Under a drone's hub hangs a battery bay, and four side posts carry most of its load. Yearly need: 800.

- The post joins the hub's lower plate, 2 mm thick, to the bay's floor plate, 1.5 mm thick. Their facing sides are 115 mm apart.
- Both plates have a 3.2 mm hole on the post's axis, reached from inside the hub and from under the floor.
- A guide rail for the battery runs past the foot of the post, its face 2.6 mm inboard of the post's axis.
- Battery and payload pull each post with about 200 N in a 3 g landing.
- The posts set the plates' spacing, so their lengths must match.
- Each gram saved is payload gained.

A pull of 200 N is little for any metal; what sets the section is the screw at each end. The post is cut from 12 x 5 mm 6061 bar. Its 5 mm thickness leaves 1 mm on either side of an M3 thread, and its inboard face, 2.5 mm from the axis, just clears the guide rail.

The ends are milled to 115 mm, which sets the plates' spacing, and tapped M3, 7.5 mm deep.

Nine holes of 7.5 mm, 10 mm apart, take out 29% of the metal. Beside a hole 22.5 mm² remain, so the post sees 200 / 22.5 = 9 MPa. The row starts 17.75 mm above the lower end and stops 9.75 mm short of the upper one, clear of the 8.5 mm deep tapping holes. Drilled holes cost less time than milled windows.

The model, in CadQuery:

```python
"""Side post."""

import cadquery as cq

M3 = 3
TAP_DRILL = 2.5
THREAD_DEPTH = 7.5
UNDER_TAP = 1
POST_LENGTH, POST_W, POST_T = 115, 12, 5
POST_HOLE_D, POST_HOLES, POST_HOLE_PITCH, POST_FIRST_HOLE = 7.5, 9, 10, 21.5
ON_FLOOR = (True, True, False)


def tapped_hole(wp, depth=THREAD_DEPTH):
    """A blind M3 hole below each of the present locations."""
    return wp.cboreHole(TAP_DRILL, M3, depth, depth + UNDER_TAP)


def post_blank():
    post = cq.Workplane("XY").box(POST_W, POST_T, POST_LENGTH, centered=ON_FLOOR)
    for end in ("<Z", ">Z"):
        post = tapped_hole(post.faces(end).workplane(origin=(0, 0, 0)))
    return post


blank = post_blank()
post = (
    blank.faces("<Y")
    .workplane(origin=(0, 0, 0))
    .pushPoints([(0, POST_FIRST_HOLE + k * POST_HOLE_PITCH) for k in range(POST_HOLES)])
    .hole(POST_HOLE_D)
)

result = post
```
